This rod joins the piston of an air cylinder to a valve stem. Heights count from the floor of the socket in the stem's end.

- Stem: socket 12 mm wide and 6 deep, with an M8 thread 14 mm deep below it. The joint is tightened with 9 Nm, before the cylinder is built round it.
- Piston: 12 mm hub bore from height 47 to 55, with an O-ring at 48.5 to 51.2; M8 thread from 55 to 67; thin M8 nut from 67 to 71. The piston must screw 0.8 mm either way for adjustment.
- Cylinder floor: its 2 mm O-ring seals on a 12 mm rod, from height 45.2 when shut down to 11.5 when open. The rod enters this ring end first.
- Cover: leaves a 12 mm wide pocket up to height 73.
- Force: 2,180 N push, 2,100 N pull.
- Air at 7 bar, 200 °C bakes, 40,000 cycles. Yearly need: 1,000.

Two threads and a sealing surface must share one axis, so the rod is turned from a single bar. 303 machines well and does not rust under the seals. The 12 mm surface is ground, because an O-ring slides on it.

The lower M8 end draws the shoulder onto the socket floor. 9 Nm gives about 9 / (0.2 × 0.008) = 5,600 N, well over the 2,100 N pull, so the joint does not open. At the 6.3 mm thread relief the pull alone makes 2,100 / 31 = 68 MPa. Tightening makes more: 5,600 / 31 = 180 MPa of tension, while about half the torque twists the relief with 16 × 4,500 / (π × 6.3³) = 92 MPa, together √(180² + 3 × 92²) = 240 MPa. With the whole pull on top it would be √(248² + 3 × 92²) = 295 MPa. Annealed 303 can yield from about 190 MPa, so the bar must be ordered cold-drawn, with a yield strength of at least 400 MPa.

Two flats, 10 mm across, take the spanner. They end at height 10.5, 1 mm short of where the floor's O-ring reaches, so it never meets their edges.

The thick part ends at 54.2, which leaves the piston 0.8 mm to be screwed further on. A 20° slope there leads the O-rings on, and is short enough that the hub's ring stays on the full diameter over the whole adjustment. The upper thread ends at 71.7, past the nut and inside the cover's pocket.

The model, in FreeCAD:

```python
"""Piston screw. Its shoulder, z = 0, is drawn onto the floor of the stem's socket with 9 Nm."""

from math import radians, tan

import FreeCAD as App
import Part
from FreeCAD import Vector

PLAY = 0.04
RELIEF_D, RELIEF_W = {6: 4.6, 8: 6.3}, 2  # thread reliefs
LEAD_IN = 20
BARREL_X = 280
REGISTER_H = 2
BELLOWS_L = 16
WELD_LIP_T = 0.4
WELD_RELIEF = 1.6
BELLOWS_X = BARREL_X + REGISTER_H + WELD_RELIEF + WELD_LIP_T
HEAD_X = BELLOWS_X + BELLOWS_L
HEAD_L = 10
SOCKET_DEPTH = 6
FLOOR_X = 342
FLOOR_L = 9
PISTON_X = FLOOR_X + FLOOR_L
HUB_DEPTH = 8
ADJUST = 0.8
ROD_D, ROD_X, ROD_THREAD, NUT_THREAD, ROD_AF, ROD_FLATS = 12, HEAD_X + HEAD_L - SOCKET_DEPTH, 12, 17.5, 10, (5.5, 10.5)
ROD_L = PISTON_X + HUB_DEPTH - ADJUST - ROD_X


def disc(d, z0, z1):
    return Part.makeCylinder(d / 2, z1 - z0, Vector(0, 0, z0))


def block(xs, ys, zs):
    return Part.makeBox(xs[1] - xs[0], ys[1] - ys[0], zs[1] - zs[0], Vector(xs[0], ys[0], zs[0]))


def both(size):
    return -size / 2, size / 2


def lead_in(small, large):
    """Length of the slope between two diameters."""
    return (large - small) / 2 / tan(radians(LEAD_IN))


def rims(piece, *circles):
    """The round edges of these (diameter, height)."""
    return [e for e in piece.Edges if isinstance(e.Curve, Part.Circle)
            and any(abs(2 * e.Curve.Radius - d) < 0.1 and abs(e.Curve.Center.z - z) < 0.01 for d, z in circles)]


nose = ROD_D - 1.4
slope = lead_in(nose, ROD_D)
p = disc(ROD_D - PLAY, 0, ROD_L - slope).multiFuse([
    Part.makeCone((ROD_D - PLAY) / 2, nose / 2, slope, Vector(0, 0, ROD_L - slope)),
    disc(8, -ROD_THREAD, -RELIEF_W),
    disc(RELIEF_D[8], -RELIEF_W, 0),
    disc(RELIEF_D[8], ROD_L, ROD_L + RELIEF_W),
    disc(8, ROD_L + RELIEF_W, ROD_L + NUT_THREAD),
]).removeSplitter()
p = p.makeChamfer(0.8, rims(p, (8, -ROD_THREAD), (8, ROD_L + NUT_THREAD)))
p = p.makeChamfer(0.3, rims(p, (ROD_D, 0)))
flat = block((ROD_AF / 2, ROD_AF / 2 + ROD_D), both(ROD_D), ROD_FLATS)
p = p.cut(flat).cut(flat.rotated(Vector(0, 0, 0), Vector(0, 0, 1), 180))

result = p
Part.show(result)
```
